This plate stands upright at the front end of a plasma head's base and carries the drive motor. Positions are from the spindle axis, depths from the base's end face.

- Base: M5 threads 20 mm and 4 mm dowels 10 mm to each side, all 42 mm below the axis. The dowels project 6 mm.
- Motor, on the rear: 0.8 kg, axis 63.6 mm up, pilot 38.1 mm, four M4 threads on a 47.14 mm square. It must shift 1.5 mm up and down to tension the belt.
- Rotor: 49 mm across where it passes through, at 2,778 rpm, without touching.
- Belt wheels: they begin 10.5 mm ahead of the base.
- Belt guard: 82 × 148 mm, lower edge 48 mm below the axis, flat on the front. Its M4 screws lie 34 mm to each side, 25 mm below and 91 mm above the axis.

For nozzle changes a 5 mm pin must reach the rotor from the side, 5 mm ahead of the base. The robot adds 10 m/s² to gravity. Make 300 yearly.

Between base and belt wheels there is room for 10.5 mm, so the plate is 10 mm thick. It is milled from 6061-T6 and anodised. The motor pulls with 0.8 × 19.8 = 16 N. Beside the bore 31.5 mm of width remains, which gives 16 × 64 / (31.5 × 10² / 6) = 2 MPa.

The rotor runs in a 50.5 mm bore with a gap of 0.75 mm all round. Bore and dowel seats are cut in one set-up, since an error between them would eat up that gap. One dowel enters a round hole and the other a slot, so their pitches needn't agree exactly.

The motor's pilot sits in an upright slot 38.3 mm wide, which guides it while the belt is tensioned. Its four screws have slots with the same 3 mm of travel. All screw heads are sunk, because the guard lies flat on this face.

A 5.1 mm hole runs from the side into the bore for the locking pin.

The model, in CadQuery:

```python
"""Support plate. Carries the motor in slots that tension the belt. The rotor passes through it without touching.

The origin is on the spindle axis in the front face, where the guard lies; y is up, and z runs back to the base's end face at z = 10.
"""

from math import pi, sqrt
import cadquery as cq

SIDES = (-1, 1)
CLEAR = {4: 4.5, 5: 5.5}  # clearance holes
COUNTERBORE = {4: (8, 4.4), 5: (10, 5.4)}  # diameter, depth
DOWEL_SLIP = 4.02
DOWEL_DEPTH = 8
DOWEL_SLOT = 2  # of each pair of dowels one enters a slot, so much longer than wide, and the pitches needn't agree
SHEET = 1.52  # thickness of the head's sheet cover; its outer bends have twice this radius, and the plate's upper corners follow them
GUN_W = 82
GUN_H = 148
AXIS_H = 48
FRONT_T = 16
SUPPORT_T = 10
BASE_T = 12
FRONT_SCREWS = [(s * 34, y) for s in SIDES for y in (-25, 91)]
FRAME_SCREWS, FRAME_DOWELS = ([(s * x, BASE_T / 2 - AXIS_H) for s in SIDES] for x in (20, 10))
NOSE_GAP = 0.75
RING_SEAT_D = 49
LOCK_HOLE = 5.1
LOCK_Z = FRONT_T + SUPPORT_T / 2
BELT_PITCH = 3
BELT_TEETH = 104
RING_TEETH, PULLEY_TEETH = 72, 50
RING_R, PULLEY_R = (n * BELT_PITCH / (2 * pi) for n in (RING_TEETH, PULLEY_TEETH))
BELT_SPANS = BELT_TEETH * BELT_PITCH - pi * (RING_R + PULLEY_R)
MOTOR_Y = (BELT_SPANS + sqrt(BELT_SPANS**2 - 8 * (RING_R - PULLEY_R) ** 2)) / 4
MOTOR_HOLES = 47.14
MOTOR_PILOT = 38.1
TENSION = 3

MOTOR_SCREWS = [(s * MOTOR_HOLES / 2, MOTOR_Y + t * MOTOR_HOLES / 2) for s in SIDES for t in SIDES]
SUPPORT_BORE, PILOT_SLOT = RING_SEAT_D + 2 * NOSE_GAP, MOTOR_PILOT + 0.2


def tension_slots(body, points, width, depth):
    return body.pushPoints(points).slot2D(TENSION + width, width, 90).cutBlind(depth)


plate = (
    cq.Workplane("XY")
    .moveTo(0, GUN_H / 2 - AXIS_H)
    .rect(GUN_W, GUN_H)
    .extrude(SUPPORT_T)
    .edges("|Z and >Y")
    .fillet(2 * SHEET)
)

# bore, slots and holes
plate = plate.pushPoints([(0, 0)]).circle(SUPPORT_BORE / 2).cutBlind(SUPPORT_T)
lock_hole = (
    cq.Workplane("YZ", origin=(GUN_W / 2, 0, LOCK_Z - FRONT_T))
    .circle(LOCK_HOLE / 2)
    .extrude(-(GUN_W - RING_SEAT_D) / 2)
)
plate = plate.cut(lock_hole)
plate = tension_slots(plate, [(0, MOTOR_Y)], PILOT_SLOT, SUPPORT_T)
plate = tension_slots(plate, MOTOR_SCREWS, CLEAR[4], SUPPORT_T)
plate = tension_slots(plate, MOTOR_SCREWS, *COUNTERBORE[4])
plate = (
    plate.pushPoints(FRONT_SCREWS)
    .circle(4 / 2)
    .cutBlind(SUPPORT_T)
    .pushPoints(FRAME_SCREWS)
    .circle(CLEAR[5] / 2)
    .cutBlind(SUPPORT_T)
    .pushPoints(FRAME_SCREWS)
    .circle(COUNTERBORE[5][0] / 2)
    .cutBlind(COUNTERBORE[5][1])
    .pushPoints(FRAME_DOWELS[:1])
    .circle(DOWEL_SLIP / 2)
    .cutBlind(SUPPORT_T)
)
dowel_slot = (
    cq.Workplane("XY", origin=(0, 0, SUPPORT_T))
    .pushPoints(FRAME_DOWELS[1:])
    .slot2D(DOWEL_SLOT + DOWEL_SLIP, DOWEL_SLIP)
    .extrude(-DOWEL_DEPTH)
)
plate = plate.cut(dowel_slot)

result = plate
```
